A drone's battery sits under an opening in the fuselage's back. The cover comes off after every flight, and it must also bring in cooling air.

1. The opening is 100 mm wide and 318 mm long, with 10 mm corner radii. Its rim is a ledge 6 mm wide, 1.5 mm below the outer surface.
2. The back rises 64 mm from the front edge to the rear edge. It is crowned, and falls 8 to 11 mm from the centre line to the screw lines.
3. Six M3 inserts lie 44 mm each side of the centre line, at 13, 159 and 305 mm from the front edge. Their seats are about 7 mm below the outer surface, with room 9.4 mm across above each. Screws are 12 mm long, and the inserts are 5 mm deep.
4. Take in air from ahead through at least 180 mm², near the front edge.
5. The only loads are air and handling, outdoors in dry weather. Twelve are needed a year.

The cover continues a crowned, rising surface and carries a duct, so I print it in PA12 with a 0.8 mm skin. It is 0.4 mm smaller than the opening all round.

The skin doesn't rest on the ledge. Six solid feet, 8.4 mm across, stand on the insert seats, and each screw clamps its foot alone. The heads sit 7.5 mm above the seats, so a 12 mm screw enters the insert by 4.5 mm. Holes of 3.8 mm leave play for six screws at once.

The scoop has its mouth 14 mm behind the opening's front edge, just above the skin. Its duct runs level. As the back rises, the duct's rear end comes out under the skin, without a bend. It narrows from 36 x 7 mm to 30 x 7 mm with round ends, about 200 mm² at its smallest. The scoop's outside fades into the back about 56 mm behind its mouth.

The model, in FreeCAD:

```python
"""Battery hatch, drawn in its place on the aircraft: x runs across from the centre line, y aft and z up. The opening's front edge lies at y = -678."""

import math
import FreeCAD as App
import Part
from FreeCAD import Vector

CANARD_Y = -700
HULL = [(-900, 80, 168, 225, 198, 2, 2.4), (-800, 80, 166, 235, 199, 2.1, 3.8), (-740, 81, 164, 249, 201, 2.2, 4.6), (-660, 81, 162, 267, 206, 2.15, 4.6),
        (-540, 80, 162, 297, 222, 2.1, 4.2), (-400, 80, 162, 323, 248, 2.3, 4), (-250, 80, 164, 335, 274, 2.5, 4.2), (-100, 80, 183, 341, 290, 2.7, 4.2),
        (50, 79, 208, 342, 294, 2.5, 3.8), (200, 63, 240, 338, 297, 2.3, 3), (310, 43, 268, 332, 302, 2.2, 2.4), (378, 36, 280, 329, 305, 2, 2)]
MID_JOINT_Y = -350
WALL = 0.8
BATTERY_HATCH = (-678, -360, 3)
HATCH_W = 100
HATCH_GAP = 0.4
HATCH_SCREW_X = 44
HATCH_SCREW_IN = 13
HATCH_HOLE = 3.8
HATCH_GRIP = 7.5
SCOOP_Y, SCOOP_L, SCOOP_W, SCOOP_TOP = -664, 64, 44, 279
POST_D = 8


def sin(angle):
    return math.sin(math.radians(angle))


def cos(angle):
    return math.cos(math.radians(angle))


def curve(points, tangents):
    """A cubic spline through points at parameters 0, 1, 2..., with the end tangents at their full length."""
    first, last = points[0] + tangents[0] * (1 / 3), points[-1] - tangents[1] * (1 / 3)
    sums = [p * 6 for p in points[1:-1]]
    sums[0] = sums[0] - first * 1.5
    sums[-1] = sums[-1] - last * 1.5
    weights = [3.5, *[4] * (len(sums) - 2), 3.5]
    for k in range(1, len(sums)):
        sums[k] = sums[k] - sums[k - 1] * (1 / weights[k - 1])
        weights[k] -= 1 / weights[k - 1]
    inner = [sums[-1] * (1 / weights[-1])]
    for s, w in zip(sums[-2::-1], weights[-2::-1]):
        inner = [(s - inner[0]) * (1 / w), *inner]
    spline = Part.BSplineCurve()
    spline.buildFromPolesMultsKnots([points[0], first, *inner, last, points[-1]], [4, *[1] * len(inner), 4],
                                    [float(k) for k in range(len(points))], False, 3)
    return spline.toShape()


def hull_row(y, inset=0):
    """Half width, belly, back, chine and fullness at y, on curves through HULL that never overshoot."""
    rates = [[(v - u) / (b[0] - a[0]) for u, v in zip(a, b)] for a, b in zip(HULL, HULL[1:])]
    slopes = [rates[0], *([2 * p * q / (p + q) if p * q > 0 else 0 for p, q in zip(a, b)] for a, b in zip(rates, rates[1:])), rates[-1]]
    k = max(i for i in range(len(HULL) - 1) if HULL[i][0] <= y)
    h = HULL[k + 1][0] - HULL[k][0]
    t = (y - HULL[k][0]) / h
    _, half, belly, back, chine, *full = [(1 + 2 * t) * (1 - t) ** 2 * a + t * (1 - t) ** 2 * h * p + t * t * (3 - 2 * t) * b + t * t * (t - 1) * h * q
                                          for a, b, p, q in zip(HULL[k], HULL[k + 1], slopes[k], slopes[k + 1])]
    return half - inset, belly + inset, back - inset, chine, *full


def hull_wire(y, inset=0):
    half, belly, back, chine, *full = hull_row(y, inset)
    edges = []
    for height, power in zip((back - chine, belly - chine), full):
        fine = [Vector(half * math.copysign(abs(cos(a)) ** (2 / power), cos(a)), y, chine + height * round(sin(a), 9) ** (2 / power)) for a in range(181)]
        run = [0]
        for a, b in zip(fine, fine[1:]):
            run.append(run[-1] + (b - a).Length)
        points = [fine[0]]
        for k in range(1, 14):
            s = run[-1] * k / 14
            i = max(j for j in range(180) if run[j] <= s)
            points.append(fine[i] + (fine[i + 1] - fine[i]) * ((s - run[i]) / (run[i + 1] - run[i])))
        points.append(fine[-1])
        edges.append(curve(points, [Vector(0, 0, way * math.copysign(run[-1] / 14, height)) for way in (1, -1)]))
    return Part.Wire(edges)


def hull(start, end, inset=0):
    """A length of the fuselage's outside, or of the room inset within it, which runs past an open end."""
    past = 1 if inset else 0
    ys = [start - past + (end - start + 2 * past) * k / 7 for k in range(8)]
    return Part.makeLoft([hull_wire(y, inset) for y in ys], True, False, False, 8)


def back_z(x, y):
    half, belly, back, chine, above, below = hull_row(y)
    return chine + (back - chine) * (1 - (abs(x) / half) ** above) ** (1 / above)


def over_hatch(hatch, grow):
    """All that lies over a hatch's outline, from below its seats."""
    width, length = HATCH_W + 2 * grow, hatch[1] - hatch[0] + 2 * grow
    box = Part.makeBox(width, length, 140, Vector(-width / 2, hatch[0] - grow, 240))
    return box.makeFillet(10 + grow, [e for e in box.Edges if e.BoundBox.ZLength > 100])


def hatch_seats(hatch):
    start, end, count = hatch
    ys = [start + HATCH_SCREW_IN + (end - start - 2 * HATCH_SCREW_IN) * k / (count - 1) for k in range(count)]
    return [(x, y, round(back_z(x, y) - 7)) for x in (HATCH_SCREW_X, -HATCH_SCREW_X) for y in ys]


def hatch_cover(hatch, start, end, raised):
    seats = [Vector(*seat) for seat in hatch_seats(hatch)]
    cover = hull(start, end).common(over_hatch(hatch, -HATCH_GAP)).fuse(raised).removeSplitter()
    room = hull(start, end, WALL).cut([Part.makeCylinder(POST_D / 2 + 0.2, 30, seat) for seat in seats])
    cover = cover.cut(room)
    cover = cover.fuse([Part.makeCylinder(POST_D / 2, HATCH_GRIP - 1, seat + Vector(0, 0, 1)) for seat in seats]).removeSplitter()
    cover = cover.cut([Part.makeCylinder(3.3, 30, seat + Vector(0, 0, HATCH_GRIP)) for seat in seats])
    return cover.cut([Part.makeCylinder(HATCH_HOLE / 2, HATCH_GRIP + 1, seat - Vector(0, 0, 1)) for seat in seats])


def rounded_rectangle(y, z, width, height, radius):
    """An upright section across the fuselage, centred at y and z."""
    a, b = width / 2 - radius, height / 2 - radius
    corners = [[Vector(u * a + radius * cos(turn + t), y, z + v * b + radius * sin(turn + t)) for t in (0, 45, 90)]
               for u, v, turn in ((1, 1, 0), (-1, 1, 90), (-1, -1, 180), (1, -1, 270))]
    edges = []
    for corner, following in zip(corners, corners[1:] + corners[:1]):
        edges += [Part.Arc(*corner).toShape(), Part.LineSegment(corner[2], following[0]).toShape()]
    return Part.Wire(edges)


def slot(y, z, width, height):
    """An upright section with round ends, centred at y and z."""
    r = height / 2
    a = width / 2 - r
    return Part.Wire([
        Part.Arc(Vector(a, y, z - r), Vector(a + r, y, z), Vector(a, y, z + r)).toShape(),
        Part.LineSegment(Vector(a, y, z + r), Vector(-a, y, z + r)).toShape(),
        Part.Arc(Vector(-a, y, z + r), Vector(-a - r, y, z), Vector(-a, y, z - r)).toShape(),
        Part.LineSegment(Vector(-a, y, z - r), Vector(a, y, z - r)).toShape(),
    ])


scoop = Part.makeLoft([rounded_rectangle(y, top - height / 2, width, height, 8)
                       for y, width, height, top in ((SCOOP_Y, SCOOP_W, 22, SCOOP_TOP), (SCOOP_Y + SCOOP_L, SCOOP_W - 8, 22, SCOOP_TOP + 1))], True, True)
scoop = scoop.makeFillet(1.5, [e for e in scoop.Edges if e.CenterOfMass.y < SCOOP_Y + 0.1])

part = hatch_cover(BATTERY_HATCH, CANARD_Y, MID_JOINT_Y, scoop)
duct = Part.makeLoft([slot(y, SCOOP_TOP - 6.5, width, 7)
                      for y, width in ((SCOOP_Y - 1, SCOOP_W - 8), (SCOOP_Y + SCOOP_L - 8, SCOOP_W - 14))], True, True)

result = part.cut(duct).removeSplitter()
Part.show(result)
```
